A 70 mm hydraulic cylinder presses a bending machine's slide down and lifts it again. Design the link between piston and slide. Heights are above the slide's top face.

- Below: a T-slot on the slide, open at one side. It is 38 mm wide up to 8.3 mm, then 28 mm wide up to 16 mm.
- Above: the piston's lower face at 206 mm. It has a 28 mm bore 13 mm deep, then an M24 x 2 thread up to 240 mm. This joint must be oil-tight.
- Between them: a gland with a 40 mm bore, wiper and lip seal. Its lower face moves between 41 and 146 mm over the stroke.
- Load: 57.7 kN pushing and up to 38.9 kN pulling, at 150 bar.
- The slide tilts and shifts slightly in its ways; the seals must not feel it.
- Scale and dust outside the gland. 150 a year.

The rod must push hard yet leave the slide free, so the lower end is a loose foot: 36 mm across and 8 mm high on a 26 mm neck. In the slot it has 1 mm to each side and 0.3 mm in height. It pushes through a 20 mm land with a shallow cone round it, on which it can rock. The land sees about 200 MPa and the neck 109 MPa, which C45 carries.

It is turned from both ends, ground between centres to 39.92 mm and hard chromed, so that dust does not score it. A 20 degree cone leads the seals on. The full diameter starts at 37.4 mm, below the gland's lowest place at 41.

At the top a 28 mm spigot centres the piston and carries an O-ring groove. The M24 x 2 thread behind it has a 21 mm relief, which sees 112 MPa in the pull. Two flats, 32 mm apart, let a spanner hold the rod. They lie on a 36 mm step, so they pass the seal without touching it.

The model, in CadQuery:

```python
"""Piston rod. Hard chromed. Its foot pushes on the slide with a small land, on which it rocks and shifts, so that the ways alone take the roll's tilt"""

import math
import cadquery as cq


def tan(degrees):
    return math.tan(math.radians(degrees))


SIDES = (1, -1)
CENTRE_HOLES = {2: 4.25, 2.5: 5.3, 4: 8.5}  # DIN 332 A: pilot and mouth
TOP_Z = 1098
RISE = 5
SLIDE_H = 106
ROD_D = 40
BARREL_TOP = 1408
CAP_T = 12
ROD_GROUND_D = ROD_D - 0.08  # under the hard chrome, which brings it to f7
PISTON_THREAD = 24
PISTON_H = 34
PISTON_Z = BARREL_TOP - CAP_T - RISE - PISTON_H
PISTON_SPIGOT, PISTON_SPIGOT_L, ROD_RELIEF = 28, 11, 4
ROD_STEP_END, ROD_FLATS, ROD_FLATS_L = 32, 32, 12  # the spanner flats lie on a step of the foot's diameter, which the rod seal passes untouched
ROD_RING_Z = 6
ROD_GROOVE_W = 2.7
ROD_GROOVE_DEPTH = 1.55
ROD_LAND = 20
ROD_FOOT_D = 36
ROD_FOOT_H = 8
ROD_NECK_D = 26
ROD_NECK_END = 18
ROD_Z = TOP_Z + SLIDE_H / 2
ROD_L = PISTON_Z - ROD_Z


def turned(points):
    """A half section of (radius, z) points, revolved about z."""
    return cq.Workplane("XZ").polyline(points).close().revolve(360, (0, 0), (0, 1))


def centre_hole(pilot):
    """DIN 332 A, upward from the origin."""
    mouth = CENTRE_HOLES[pilot]
    depth = 2 * pilot + 1
    return turned([
        (0, 0),
        (mouth / 2, 0),
        (pilot / 2, (mouth - pilot) / 2 / tan(30)),
        (pilot / 2, depth),
        (0, depth + 0.3 * pilot),
    ])


end = ROD_L + PISTON_H - 1
foot_r = ROD_FOOT_D / 2
neck_r = ROD_NECK_D / 2
rod_r = ROD_GROUND_D / 2
spigot_r = (PISTON_SPIGOT - 0.03) / 2
spigot_end = ROD_L + PISTON_SPIGOT_L
groove_r = PISTON_SPIGOT / 2 - ROD_GROOVE_DEPTH
groove_z = ROD_L + ROD_RING_Z
relief_r = (PISTON_THREAD - 3) / 2
thread_r = PISTON_THREAD / 2

result = turned([
    (0, 0),
    (foot_r - 1.5, 0),
    (foot_r, 1.5),
    (foot_r, ROD_FOOT_H),
    (neck_r, ROD_FOOT_H),
    (neck_r, ROD_NECK_END),
    (foot_r, ROD_NECK_END),
    (foot_r, ROD_STEP_END),
    (rod_r, ROD_STEP_END + (rod_r - foot_r) / tan(20)),  # lead-in of 20 degrees
    (rod_r, ROD_L - 0.5),
    (rod_r - 0.5, ROD_L),
    (spigot_r, ROD_L),
    (spigot_r, groove_z - ROD_GROOVE_W / 2),  # O-ring groove
    (groove_r, groove_z - ROD_GROOVE_W / 2),
    (groove_r, groove_z + ROD_GROOVE_W / 2),
    (spigot_r, groove_z + ROD_GROOVE_W / 2),
    (spigot_r, spigot_end - 0.5),
    (spigot_r - 0.5, spigot_end),
    (relief_r, spigot_end),
    (relief_r, spigot_end + ROD_RELIEF),
    (thread_r, spigot_end + ROD_RELIEF),
    (thread_r, end - 1.5),
    (thread_r - 1.5, end),
    (0, end),
])

# the foot falls away around its land
result = result.cut(turned([(ROD_LAND / 2, 0), (ROD_D / 2, 0), (ROD_D / 2, 1)]))

result = result.cut(centre_hole(2.5))
result = result.cut(centre_hole(2.5).mirror("XY").translate((0, 0, end)))

# spanner flats
flats = (
    cq.Workplane("XY", origin=(0, 0, ROD_NECK_END))
    .pushPoints([(s * (ROD_FLATS / 2 + ROD_D) / 2, 0) for s in SIDES])
    .rect(ROD_D - ROD_FLATS / 2, 2 * ROD_D)
    .extrude(ROD_FLATS_L)
)
result = result.cut(flats)
```
